This part hangs one finger holder from the flange of a small underwater gripper. Heights count from the holder's underside, radii from the head's axis, and sideways positions from the block's middle.

- Flange: a flat at radius 34.7 mm, from 56 to 64 mm up. At 60 mm up it has M3 threads at ±8 mm, 7 mm deep, and a 3 mm pin in the middle that stands out 3 mm.
- Holder: 26 mm wide, its back at radius 34 mm. Its 3.5 mm tab has 3.4 mm holes at ±8 mm, 17.5 mm up, for M3 × 8 screws driven from the axis side. Two pegs, 2.7 mm in diameter and 2 mm long, stand at ±8 mm, 12 mm up.
- The holder's height must repeat when a block is changed.
- Load: 0.5 N outward, 60 mm below the datum.
- Nothing rigid lower than 20 mm below the datum.
- Three blocks together under 100 g. Fresh water. 30 a year.

At the flange the load gives 0.5 × 116 = 58 N mm, under 1 MPa in a plate of this size, so strength does not set the thickness. The holder screws do: 8 mm less the 3.5 mm tab leaves 4.5 mm of thread, and a 5.5 mm plate takes it without the tips coming through.

Aluminium 6061 keeps each block near 25 g; it is milled from flat bar and anodised against the water.

The top 8 mm is thinned to 4.8 mm. The 0.7 mm step this leaves bears under the flange and sets the height. The flange's pin enters a blind slot, 3.05 mm wide but 3.7 mm tall, so it places the block sideways without fighting the step. Two 3.4 mm holes pass the M3 screws.

Two 3 mm holes, 2.5 mm deep, take the pegs. Below the holder the plate ends in a 20 mm wide, 10 mm long tongue, with a 3.5 mm cross hole above it.

The model, in CadQuery:

```python
"""Side block: X across from its middle, Y up from the holder's underside, Z inward from the outer face, which stands at radius 39.5."""

import math

import cadquery as cq

BLOCK_W, BLOCK_T = 26, 5.5
BLOCK_H = 64
TONGUE_W, TONGUE_L, TONGUE_ROUND = 20, 10, 1
REBATE = 1  # at the tongue
SEAT = 0.7  # the shoulder that the flange sits on
EAR_ROUND = 1.5
CROSS_D, CROSS_Y = 3.5, 7
SCREW_SPAN, SCREW_Y = 16, 17.5
PEG_D = 3
PEG_Y = 12
PEG_DEPTH = 2.5
EDGE = 0.3  # broken edges and lead-ins
FLANGE_T = 8
FLANGE_Z = BLOCK_H - FLANGE_T
SLOT_W, SLOT_L, SLOT_DEPTH = 3.05, 3.7, 3.5  # blind, in the side block: the dowel places it sideways, the seat in height
M3 = 3
M3_CLEAR = 3.4
ACROSS = (-SCREW_SPAN / 2, SCREW_SPAN / 2)
BLOCK_TAPS = [(x, SCREW_Y) for x in ACROSS]
BLOCK_PEGS = [(x, PEG_Y) for x in ACROSS]
BLOCK_BOLTS = [(x, FLANGE_Z + FLANGE_T / 2) for x in ACROSS]
BLOCK_DOWEL = (0, FLANGE_Z + FLANGE_T / 2)

neck = BLOCK_T - SEAT
inner_face = cq.Workplane("XY", origin=(0, 0, BLOCK_T))
seat_face = cq.Workplane("XY", origin=(0, 0, neck))

block = (
    cq.Workplane("YZ")
    .moveTo(EAR_ROUND, 0)
    .lineTo(BLOCK_H, 0)
    .lineTo(BLOCK_H, neck)
    .lineTo(FLANGE_Z, neck)
    .lineTo(FLANGE_Z, BLOCK_T)
    .lineTo(REBATE, BLOCK_T)
    .tangentArcPoint((0, BLOCK_T - REBATE), relative=False)
    .lineTo(0, EAR_ROUND)
    .tangentArcPoint((EAR_ROUND, 0), relative=False)
    .close()
    .moveTo(CROSS_Y, BLOCK_T / 2)
    .circle(CROSS_D / 2)
    .extrude(BLOCK_W / 2, both=True)
    .edges("|Y")
    .edges("<Z")
    .chamfer(EDGE)
)

tongue = (
    cq.Workplane("XY")
    .center(0, -TONGUE_L / 2)
    .rect(TONGUE_W, TONGUE_L)
    .extrude(BLOCK_T - REBATE)
    .edges("|Z")
    .edges("<Y")
    .fillet(TONGUE_ROUND)
    .faces("<Z")
    .edges("not >Y")
    .chamfer(EDGE)
)
root = cq.Workplane("XY").box(TONGUE_W, EAR_ROUND, BLOCK_T - REBATE, centered=(True, False, False))

# the round along the tongue's inner end
y, z = REBATE - TONGUE_L, BLOCK_T - 2 * REBATE
tip = (
    cq.Workplane("YZ")
    .moveTo(y, z + REBATE)
    .lineTo(y - REBATE, z + REBATE)
    .lineTo(y - REBATE, z)
    .threePointArc(
        (y - REBATE * math.sqrt(0.5), z + REBATE * math.sqrt(0.5)),
        (y, z + REBATE),
    )
    .close()
    .extrude(TONGUE_W / 2, both=True)
)
block = block.union(tongue).union(root).cut(tip)

# the dowel's slot
x, y = BLOCK_DOWEL
block = (
    block.copyWorkplane(seat_face)
    .pushPoints([BLOCK_DOWEL])
    .slot2D(SLOT_L, SLOT_W, 90)
    .cutBlind(-SLOT_DEPTH)
    .edges(cq.selectors.BoxSelector((x - SLOT_W, y - 3, neck - 0.1), (x + SLOT_W, y + 3, neck + 0.1)))
    .chamfer(EDGE)
)

# taps, bolts and pegs
result = (
    block.copyWorkplane(inner_face)
    .pushPoints(BLOCK_TAPS)
    .cskHole(M3, M3 + 2 * EDGE, 90)
    .copyWorkplane(seat_face)
    .pushPoints(BLOCK_BOLTS)
    .cskHole(M3_CLEAR, M3_CLEAR + 2 * EDGE, 90)
    .faces("<Z")
    .edges("%CIRCLE")
    .filter(lambda edge: edge.Center().y > 0)
    .chamfer(EDGE)
    .copyWorkplane(inner_face)
    .pushPoints(BLOCK_PEGS)
    .cskHole(PEG_D, PEG_D + 2 * EDGE, 90, depth=PEG_DEPTH)
)
```
